The latch of a server's riser cage is pressed and turned a quarter by a fingertip. Design the finger piece round its steel screw head. Measure in mm up from the head's underside.

The head is 6.3 wide, 1.7 high and knurled, with a hex socket 2.5 across in its top that a key must still reach. A coil spring, 6.2 inside and 7.2 outside, pushes up from below with as much as 4.6 N, and the middle of its wire runs outside the head, so it can't bear there. When the latch is parked, an M.2 drive swings past 3.15 above the zero level and must not touch.

The part sits in warm exhaust air inside the server and has to be flame retardant. The technician should find it at a glance. 50,000 a year.

Moulding the cap straight over the head saves a separate fitting step and lets the plastic lock into the knurl. That grip matters, because the spring bears on the plastic rim outside the head and tries to lift the cap off with 4.6 N. The material is PC-ABS, V0 rated, in bright blue.

It is 8.5 wide, which leaves at least 0.9 of wall round the head and a full seat for the spring. At 2.7 high it has a roof of 1.0 over the head and passes 0.45 under the drive. The wall and roof are nearly equal, so it cools evenly.

Twelve flutes give the finger some hold. They are only 0.15 deep, since deeper ones would thin the wall. The sides have 1 degree of draft toward the top.

A 4 mm hole in the roof leaves the hex socket open; in the mould a pin shuts on the head there.

The part in OpenSCAD (millimetres):

```openscad
// Cap. Moulded over the screw's head, open above its socket.

$fn = 96;

HEAD_D = 6.3;
HEAD_H = 1.7;
HEAD_FILLET = 0.3;

CAP_D = 8.5;
CAP_H = 2.7;
CAP_HOLE = 4;
CAP_FLUTES = 12;
CAP_TAPER = 1;
FLUTE_R = 0.95;

eps = 0.01;

// The screw's head, run out below its seat
module head() {
    rotate_extrude()
        hull() {
            translate([0, -eps])
                square([HEAD_D / 2, HEAD_H - HEAD_FILLET + eps]);
            square([HEAD_D / 2 - HEAD_FILLET, HEAD_H]);
            translate([HEAD_D / 2 - HEAD_FILLET, HEAD_H - HEAD_FILLET])
                circle(r = HEAD_FILLET);
        }
}

// Fluted body: drafted, so the flutes widen as the body narrows
module body() {
    draft = tan(CAP_TAPER);

    difference() {
        cylinder(h = CAP_H, r1 = CAP_D / 2, r2 = CAP_D / 2 - CAP_H * draft);

        for (i = [0 : CAP_FLUTES - 1])
            rotate([0, 0, (180 + 360 * i) / CAP_FLUTES])
                translate([CAP_D / 2 + 0.8, 0, -eps])
                    cylinder(
                        h = CAP_H + 2 * eps,
                        r1 = FLUTE_R - eps * draft,
                        r2 = FLUTE_R + (CAP_H + eps) * draft
                    );
    }
}

module cap() {
    difference() {
        body();
        cylinder(h = CAP_H + eps, d = CAP_HOLE);
        head();
    }
}

cap();
```
